Under the metal roof of a plate reader's 40 °C chamber goes a layer that keeps heat in and light out, 1,000 a year. In mm, with x from the chamber's middle and y from its front wall, the roof spans x ±109 with 2 mm bend radii and y 0 to 382; the front, rear and left walls carry linings 5 thick, and a moving read head comes within 11 of the roof. Through the layer pass a 66 long row of fibres at x -26.1, y 130, which shifts 2.25 either way, a 10 thick loom at x -88, y 203 under a bushing with a 23 bore and, below the roof, a flange 29 wide and 1.5 thick, an M5 probe (-41.3, 67.8), three spacers 6 wide and 5 high (-81, 17 and 89; 28, 68) that carry a heater box, which covers x -86.5 to 33.5 and y 5 to 101 from below, and M3 screw heads 5.6 wide at (-18, 21), (18, 51), and x -12 and 99, y 237 and 365.

The roof is crowded with screws and leads, and each hole in the layer is a way out for heat and a way in for light. So the lining is one sheet of black foam, 211 x 372 mm, cut with a steel-rule die, glued to the roof and opened only where something passes.

At 5 mm it is as thick as the spacers are high, and leaves 6 mm over the moving read head. It butts against the linings in front, behind and on the left, and stops 2 mm short of the right wall to stay off the bend.

The fibres sweep 66 + 4.5 = 70.5 mm, so their slot is 80 x 10 mm. The loom gets a 10 mm hole, so the foam closes round it, where the 23 mm bushing alone would leave a gap. The bushing's flange stands 1.5 mm into the foam, which is soft enough to give or bulge by as much. Ten 6 mm holes take the spacers, the probe and the screw heads, which can then be reached from inside, the front two only while the heater box is off. The thinnest web, at the right edge, is 5 mm.

The model, in CadQuery:

```python
"""Roof lining. The chamber's front wall, from which the brief measures y, lies at y = 28 here."""

from math import cos, pi, sin
import cadquery as cq


def span(size, middle=0):
    return middle - size / 2, middle + size / 2


DEPTH = 414
SEAM = 26
SHEET = 2
BEND_R = 2
FRONT = SEAM + SHEET
BACK = DEPTH - 4
CHAMBER_X = 109
DECK = 127
PORT_X = -26.5
CUVETTE_Y = 55
NEST_Y = 150
NEST_W = 86.2
PLATE_W = 85.48
AIR_Y = 8
READ_X = PORT_X + (NEST_W - PLATE_W) / 2
READ_Y = NEST_Y + AIR_Y
MONO_AT = (54, 265, DECK)
MONO_BOSSES = [(x, y) for x in (-66, 45) for y in (0, 128)]
BOX_W = 92
BOX_Y = (81, 248)
VENT_R = 21
LINING, LINING_R, LINING_HOLE, LOOM_D = 5, 2, 6, 10  # the heater box hangs on spacers as high as the lining is thick
LINED_Y = FRONT + LINING, BACK - LINING
PROBE_AT = (PORT_X - VENT_R * cos(pi / 4), BOX_Y[0] + VENT_R * sin(pi / 4))
GROMMET_AT = (-88, 231)
FIBRE_SLOT = 80, 10
BOX_NUTS = [(s * (BOX_W / 2 + 8.5), y) for s, y in ((-1, -36), (-1, 36), (1, -15))]
ROOF_SCREWS = [(PORT_X + x, BOX_Y[0] - y) for x, y in BOX_NUTS]
HOLDER_FEET = [(-18, -6), (18, 24)]
DECK_SCREWS = [*ROOF_SCREWS, *[(x, CUVETTE_Y + y) for x, y in HOLDER_FEET], *[(MONO_AT[0] + x, MONO_AT[1] + y) for x, y in MONO_BOSSES]]


def foam(x, y, windows=(), holes=(), thickness=LINING):
    """A sheet between limits, less windows between limits and holes of (x, y, diameter)."""
    sheet = cq.Workplane("XY")
    for u, v in [(x, y), *windows]:
        sheet = sheet.moveTo(sum(u) / 2, sum(v) / 2).rect(u[1] - u[0], v[1] - v[0])
    piece = sheet.extrude(thickness).edges("|Z").fillet(LINING_R)
    for u, v, d in holes:
        piece = piece.cut(cq.Workplane("XY").moveTo(u, v).circle(d / 2).extrude(thickness))
    return piece


fibres = span(FIBRE_SLOT[0], READ_X), span(FIBRE_SLOT[1], READ_Y)

result = foam((LINING - CHAMBER_X, CHAMBER_X - BEND_R), LINED_Y, [fibres], [(*GROMMET_AT, LOOM_D), *[(x, y, LINING_HOLE) for x, y in (*DECK_SCREWS, PROBE_AT)]])
```
